Below a mandrel, the open ends of two frame plates need a tie, or the right one can spread and lag behind the left, which alone runs on the guide. The plates are 14 mm thick with inner faces 80 apart. On a common axis, 60 mm under the mandrel's, the right plate has a 12 mm bore and the left one an M6 screw entering from outside; that screw projects 8.4 mm inside. The plates' lower edge lies 12 mm below this axis, and the mandrel is 74 across. Up to 220 N acts along the travel between the plates. One is fitted per machine, so 40 a year.

One turned pin does it, fitted from the right and drawn up by the left plate's screw. Free-cutting steel bar is enough, zinc plated.

The shank is 94 mm long: 80 between the plates and 14 through the right one. Its end stands on the left plate's inner face while its head lies on the right plate's outer face, so the plates cannot spread beyond 80. At 11.96 mm it slips into the 12 mm bore, and the bore's 14 mm length keeps it square.

The play of 0.04 mm lets the pin tilt a little in the bore, so it is reckoned as held at the left end only: 220 N over 80 mm then bends it by 17.6 N m, about 112 MPa beside the thread, and drawn free-cutting bar yields near 375 MPa. Its top stays 17 mm below the mandrel.

The head is 24 mm across, just level with the plates' lower edge, and 3.5 thick. The M6 thread is 11 mm deep for the 8.4 mm of screw. With a round head the pin, loose in its bore, could turn with that screw as it is tightened or undone, so the head has two milled flats, 19 mm across, for a spanner.

The model, in build123d:

```python
"""Tie pin. Ties the frame plates together under the mandrel. Origin: under its head, on the right plate's outer face; z runs along the pin and points to the right."""

from build123d import *

Z = Vector(0, 0, 1)
IN_FACE = (Align.CENTER, Align.CENTER, Align.MAX)
PITCH = {3: 0.5, 4: 0.7, 5: 0.8, 6: 1.0, 8: 1.25}
TAP_DRILL = {3: 2.5, 4: 3.3, 5: 4.2, 6: 5.0, 8: 6.8}
LEAD_IN = 0.5
SLIP = 0.04  # play of a pilot
FRAME_X = 40
FRAME_T = 14
TIE_D = 12
TIE_HEAD = (24, 3.5)
TIE_FLATS = 19  # across the head, for a spanner that holds the pin against its screw


def facing(normal, points):
    """Places on a face, with z pointing out of the metal."""
    return [Plane(p, z_dir=normal).location for p in points]


def drilled(places, d, depth):
    with Locations(*places):
        Cylinder(d / 2, depth, align=IN_FACE, mode=Mode.SUBTRACT)


def blind_thread(places, size, depth):
    drilled(places, size, depth)
    drilled(places, TAP_DRILL[size], depth + 3 * PITCH[size])


def turned(profile, axis=Axis.Z, mode=Mode.ADD):
    """A body of revolution from points (diameter, place along the axis)."""
    with BuildSketch(Plane.XZ if axis == Axis.Z else Plane.XY) as half:
        Polygon(*[(s, d / 2) if axis == Axis.X else (d / 2, s) for d, s in profile], align=None)
    revolve(half.sketch, axis, mode=mode)


d, (head, t), c, length = TIE_D - SLIP, TIE_HEAD, LEAD_IN, 2 * FRAME_X + FRAME_T
with BuildPart() as p:
    turned([(0, -length), (d - 2 * c, -length), (d, c - length), (d, 0), (head, 0), (head, t - c), (head - 2 * c, t), (0, t)])
    with Locations((0, 0, t)), GridLocations(TIE_FLATS + head, 0, 2, 1):
        Box(head, head, t, align=IN_FACE, mode=Mode.SUBTRACT)
    blind_thread(facing(-Z, [(0, 0, -length)]), 6, 11)

result = p.part
```
